This tank collects dirty water in a floor-scrubbing robot. Cleaners lift it out and rinse it. Datum: the middle of its place on the tray floor.

- Room: 192 × 130 mm and 258 mm high; only 182 mm long in the lowest 40 mm.
- Six screw domes, 13 mm across and 2.4 mm high, stand on the tray floor under the tank, at (−66, −53), (−66, −23), (39, −53), (39, −23), (−72.5, 33) and (−20.5, 33).
- Air and water enter at (−46.5, 33), and air leaves at (−32.5, −23), through 30.6 mm holes in the tray. Each hole has a rubber ring, 28.2 mm bore, 2 mm thick. The holes run 4 mm down, through the tray and the sheet shelf under it; the hose flange below the inlet is narrower. The mouths belong 230 and 219 mm up, about 25.4 mm across outside, for a push-on strainer and float valve.
- A push-in drain valve for a 20 mm hole goes at (69.5, −1).
- The lid's plug is 180.4 × 119.4 mm, 12 mm deep.
- A carrying bar needs a seat 233 mm up at the middle of both long walls.

It must hold 3 litres and bear 15 kPa of vacuum. 3,000 a year.

Rinsing asks for a fully open top, and that suits a two-plate mould. PP stands detergent and can be welded to the carrying bar.

The mouth is 187 × 126 mm with a 3 mm wall and 1° of draft, so the tank slips into the narrower foot of its room.

Vacuum governs the long walls. A plain 187 mm wall held at its ends would see 0.015 × 187² / (2 × 3²) = 29 MPa, about the yield of PP. A flute in the middle of each long wall halves the free span to about 81 mm and brings this to 5.5 MPa. The plain short walls then see the most, 0.015 × 126² / (2 × 3²) = 13 MPa, still under half the yield. The closed tops of the flutes are the seats for the bar.

Both ports are standpipes moulded with the floor, tapered so that they leave the mould. Their ends pass through the tray's rubber rings and seal round the sides, so the tank simply drops in. A boss thickens the floor to 8 mm round the drain valve. Four 3 mm feet keep the floor off the tray.

CAD program (build123d, mm):

```python
"""Waste tank. The brief's datum lies at (66.5, 83, 336) in this program."""

import math
from build123d import *

WALL = 3  # large mouldings
SHEET = 2  # shelf under the tray


def around(centre, *offsets):
    """Points at these offsets from a centre."""
    return [(centre[0] + u, centre[1] + v) for u, v in offsets]


def grid(centre, du, dv):
    """The four corners of a hole pattern."""
    return around(centre, *[(i * du / 2, j * dv / 2) for i in (-1, 1) for j in (-1, 1)])


def rect(u0, u1, v0, v1, r=0):
    """Corners of a rectangle, each with its radius."""
    (u0, u1), (v0, v1) = sorted((u0, u1)), sorted((v0, v1))
    return [(u0, v0, r), (u1, v0, r), (u1, v1, r), (u0, v1, r)]


def pad(centre, du, dv, r=0):
    """The same about a centre."""
    return rect(centre[0] - du / 2, centre[0] + du / 2, centre[1] - dv / 2, centre[1] + dv / 2, r)


SPIGOT_D = 28
SHELF_Z = 332
SHELF_TOP = SHELF_Z + SHEET
DRIP_WALL = 2
DRIP_FLOOR = SHELF_TOP + DRIP_WALL
TANK_Z = (DRIP_FLOOR + 3, 593)
TANK_DRAFT = 1
FLUTE = rect(-20, 22, -12, 12, 9)
LEDGE_Z = 569
WASTE_TANK = rect(-27, 160, 20, 146, 20)
WASTE_IN = (20, 116)
WASTE_OUT = (34, 60)
WASTE_PIPES = [(WASTE_IN, 566), (WASTE_OUT, 555)]
DRAIN_VALVE = (136, 82)


def level(axis, at):
    """The sketch plane square to an axis. Its coordinates are (y, z), (x, z) or (x, y)."""
    return {"x": Plane.YZ.offset(at), "y": Plane.XZ.offset(-at), "z": Plane.XY.offset(at)}[axis]


def spot(axis, point, at):
    """The point in space that lies in such a sketch."""
    return level(axis, at).from_local_coords(point)


def outline(corners, inset=0):
    """A face of lines and arcs from corners (u, v, radius), drawn in all round by inset."""
    points = [Vector(c[0], c[1]) for c in corners]
    if sum(p.cross(q).Z for p, q in zip(points, points[1:] + points[:1])) < 0:
        return outline(corners[::-1], inset)
    bends = []
    for k, (corner, p) in enumerate(zip(corners, points)):
        come, go = (p - points[k - 1]).normalized(), (points[(k + 1) % len(points)] - p).normalized()
        turn = math.atan2(come.cross(go).Z, come.dot(go))
        inward = Vector(0, 0, 1).cross(come + go).normalized()
        p += inward * (inset / math.cos(turn / 2))
        sense = math.copysign(1, turn)
        r = max(corner[2] - sense * inset, 0.4) if any(corner[2:]) else 0
        leg = r * math.tan(abs(turn) / 2)
        bends.append((p - come * leg, p + inward * (sense * r * (1 / math.cos(turn / 2) - 1)), p + go * leg, r))
    edges = []
    for (start, middle, end, r), following in zip(bends, bends[1:] + bends[:1]):
        edges += [Edge.make_three_point_arc(start, middle, end)] if r else []
        edges += [Edge.make_line(end, following[0])] if (following[0] - end).length > 1e-6 else []
    return Face(Wire(edges))


def prism(corners, start, end, axis="z", inset=0, draft=0, edge=0):
    """An outline extruded from start to end. It narrows by draft on the way, and edge rounds the far end."""
    with BuildPart() as body:
        first = level(axis, start) * outline(corners, inset)
        if draft:
            loft([first, level(axis, end) * outline(corners, inset + abs(end - start) * math.tan(math.radians(draft)))], ruled=True)
        else:
            extrude(first, amount=end - start, dir=spot(axis, (0, 0), 1))
        if edge > 0:
            fillet([e for e in body.edges() if abs(tuple(e @ 0.5)["xyz".index(axis)] - end) < 1e-4], edge)
    return body.part


def rod(d, start, end, at=(0, 0), axis="z", draft=0):
    """A cylinder from start to end, or a cone that narrows by draft."""
    length = abs(end - start)
    base = Plane(spot(axis, at, start), z_dir=spot(axis, (0, 0), end - start))
    if draft:
        return Solid.make_cone(d / 2, d / 2 - length * math.tan(math.radians(draft)), length, base)
    return Solid.make_cylinder(d / 2, length, base)


def turned(profile):
    """A profile of corners (r, z, radius) revolved about z."""
    with BuildPart() as body:
        revolve(Plane.XZ * outline(profile), Axis.Z)
    return body.part


def cut(*tools):
    add(list(tools), mode=Mode.SUBTRACT)


X, Y, Z = Vector(1, 0, 0), Vector(0, 1, 0), Vector(0, 0, 1)


def aim(at, way, x_dir=None):
    """The place of a piece whose own z points this way."""
    return Plane(at, x_dir or (Y if abs(Vector(way).X) > 0.9 else X), way).location


def flute_places(corners):
    """The middle of each long wall, x pointing in."""
    (x0, y0, _), (x1, y1, _) = corners[0], corners[2]
    if x1 - x0 > y1 - y0:
        return [aim(((x0 + x1) / 2, y, 0), Z, way) for y, way in ((y0, Y), (y1, -Y))]
    return [aim((x, (y0 + y1) / 2, 0), Z, way) for x, way in ((x0, X), (x1, -X))]


def tank_form(corners, inset):
    with BuildPart() as form:
        add(prism(corners, TANK_Z[1], TANK_Z[0] + inset, "z", inset, TANK_DRAFT, 6 - inset))
        cut(*[place * prism(FLUTE, TANK_Z[0] - 1, LEDGE_Z - WALL + inset, "z", -inset, TANK_DRAFT) for place in flute_places(corners)])
    return form.part


def pipe_bore(at, top):
    return rod(SPIGOT_D - 2.6, SHELF_Z, top, at, draft=0.6)


corners = WASTE_TANK
pipes = WASTE_PIPES
valves = [DRAIN_VALVE]
valve_d = 20

floor = TANK_Z[0]
(x0, y0, _), (x1, y1, _), r = corners[0], corners[2], SPIGOT_D / 2
stub = [(0, SHELF_Z + 0.3), (r, SHELF_Z + 0.3), (r + 0.9, SHELF_Z + 1.5), (r + 1, floor + 1), (0, floor + 1)]
with BuildPart() as vessel:
    add(tank_form(corners, 0))
    cut(tank_form(corners, WALL))
    add([prism(pad(p, 2, 10), floor + 1, DRIP_FLOOR, draft=2) for p in grid(((x0 + x1) / 2, (y0 + y1) / 2), x1 - x0 - 25, y1 - y0 - 50)])
    for at, top in pipes:
        add([rod(SPIGOT_D + 2, floor + 1, top, at, draft=0.6), Pos(*at) * turned(stub)])
        cut(pipe_bore(at, top))
    for at in valves:
        add(rod(valve_d + 5, floor + 1, floor + 8, at, draft=1))
        cut(rod(valve_d, floor, floor + 8, at))

result = vessel.part
```
